Track tension on our mower is set with a grease gun, through a window in the track frame's outer wall. Design the cover for that window.

From the window's centre, looking at the wall:
- window 56 x 56 mm with corner radii of 12
- two M6 threads in the 6 mm wall, at 41 left and 36 up, and at 41 right and 38 down; mirrored on the machine's other side
- the wall is flat up to 55 mm above the centre, where it starts to bend

The cover carries no load beyond knocks from stones and branches. It has to keep packed mud off the grease valve, though it needn't be watertight. It comes off every few weeks. We need 120 a year, two for each machine.

A flat plate is enough. It measures 102 x 100 mm, which laps the window by 23 mm at the sides and 22 mm above and below. Mud then has a long, narrow way in, and no gasket is needed. The top edge ends 50 mm above the centre, still on flat wall.

I chose 3 mm S235. It shrugs off stones better than thin sheet and stays flat with only two screws on a diagonal. Turned over, the same plate fits the other side. The holes are 6.6 mm, so M6 screws start easily in a dirty frame. The corners have 10 mm radii, so they don't catch gloves or grass.

Laser cutting gives outline and holes in one pass, and powder coating finishes it.

The model, in FreeCAD:

```python
"""Grease hatch."""

import FreeCAD as App
import Part
from FreeCAD import Vector

CLEAR = {3: 3.4, 4: 4.5, 5: 5.5, 6: 6.6, 8: 9, 10: 11, 12: 13.5, 16: 17}
HATCH = (1349, 203)
HATCH_SIZE = (102, 100)
HATCH_T = 3
HATCH_SCREWS = [(HATCH[0] - 41, HATCH[1] + 36), (HATCH[0] + 41, HATCH[1] - 38)]


def holes(shape, points, diameter):
    """Cuts round holes out of the plate."""
    drills = [
        Part.makeCylinder(diameter / 2, HATCH_T + 2, Vector(x, y, -HATCH_T / 2 - 1))
        for x, y in points
    ]
    return shape.cut(drills)


hatch = Part.makeBox(
    HATCH_SIZE[0],
    HATCH_SIZE[1],
    HATCH_T,
    Vector(-HATCH_SIZE[0] / 2, -HATCH_SIZE[1] / 2, -HATCH_T / 2),
)
corners = [e for e in hatch.Edges if abs(e.BoundBox.ZLength - HATCH_T) < 0.01]
hatch = hatch.makeFillet(10, corners)
hatch = holes(hatch, [(x - HATCH[0], z - HATCH[1]) for x, z in HATCH_SCREWS], CLEAR[6])

result = hatch
Part.show(result)
```
